A slip ring sits on the pan axis of a camera turntable. Its rotor has to turn with the yoke above it, and this piece takes it along.

- The rotor's end is 12 mm in diameter with two flats 10 mm apart. The flats run from 2.5 mm below to 5 mm above the floor of the yoke's well.
- The floor has a 44 mm hole round the rotor and two M3 threads, 13 mm apart on a line 29 mm from the axis.
- Eight screw heads of 7 mm diameter stand on the floor, on an 86 mm circle.
- The rotor runs in its own small bearings and must not be pushed sideways. Only three M2.5 screws in 2.9 mm holes place the slip ring, so its axis can lie 0.2 mm off the pan axis.
- The rotor's leads leave upward from its end.
- The piece must come off from above, so that the slip ring can be lifted out.
- The only load is the slip ring's friction. Pan is endless, in both directions.
- 50 a year.

Only a light torque has to cross from the floor to the rotor, and the flats pass through floor level. A flat piece does it, cut by laser from 2 mm stainless 304 and tumbled, with no bend.

It is 24 mm wide and 42 mm long, screwed down at one end and reaching across the 44 mm hole to the rotor. The slot is 11 mm wide for flats 10 mm apart. It is open at the end and runs 7 mm past the axis, so along the slot the rotor can settle where its own bearings want it. Across the slot it has 0.5 mm each way. A close slot of 10.2 mm would leave it only 0.1 mm, and that is too little: the slip ring can sit 0.2 mm off the pan axis, and the fork can swing in its 3.4 mm screw holes. They are only 13 mm apart and lie 29 mm from the axis, so 0.2 mm of play at each screw becomes 0.9 mm at the rotor. The prongs of a close slot could force the rotor sideways as pan turns. The wider slot alone doesn't cover the swing, so it must also be centred on the rotor's flats before the two screws are tightened. From there the rotor moves at most 0.4 mm across the slot as pan turns, twice the slip ring's 0.2 mm. Wherever the yoke is stopped in one slow turn by hand, the rotor must still twist a little between the prongs; if not, the fork is set again with the yoke a quarter turn further on. The play then costs up to 20° of lost motion when pan reverses, instead of about 4°, which does no harm because the slip ring doesn't measure the angle.

The prongs are 6.5 mm wide each. The screwed end stops 35 mm from the axis, inside the ring of screw heads. Two M3 screws free it from above.

The part in CadQuery (millimetres):

```python
"""Slip ring fork."""

import cadquery as cq

CLEAR = {2.5: 2.9, 3: 3.4, 4: 4.5, 5: 5.5}
WALL = 6
RING_FLATS = 10
# The play lets the rotor run off the pan axis; centre the slot on its flats before tightening the screws
FORK_W, FORK_T, FORK_TIP, FORK_PLAY, FORK_SCREWS = 24, 2, 7, 1, [(-6.5, 29), (6.5, 29)]


def rounded(width, height, r, at=(0, 0)):
    return (
        cq.Workplane("XY")
        .center(*at)
        .rect(width, height)
        .extrude(FORK_T)
        .edges("|Z")
        .fillet(r)
    )


length = FORK_SCREWS[0][1] + WALL + FORK_TIP

fork = (
    rounded(FORK_W, length, FORK_T, (0, length / 2 - FORK_TIP))
    .cut(rounded(RING_FLATS + FORK_PLAY, 4 * FORK_TIP, 1, (0, -FORK_TIP)))
    .faces(">Z")
    .workplane(origin=(0, 0, 0))
    .pushPoints(FORK_SCREWS)
    .hole(CLEAR[3])
)

result = fork
```
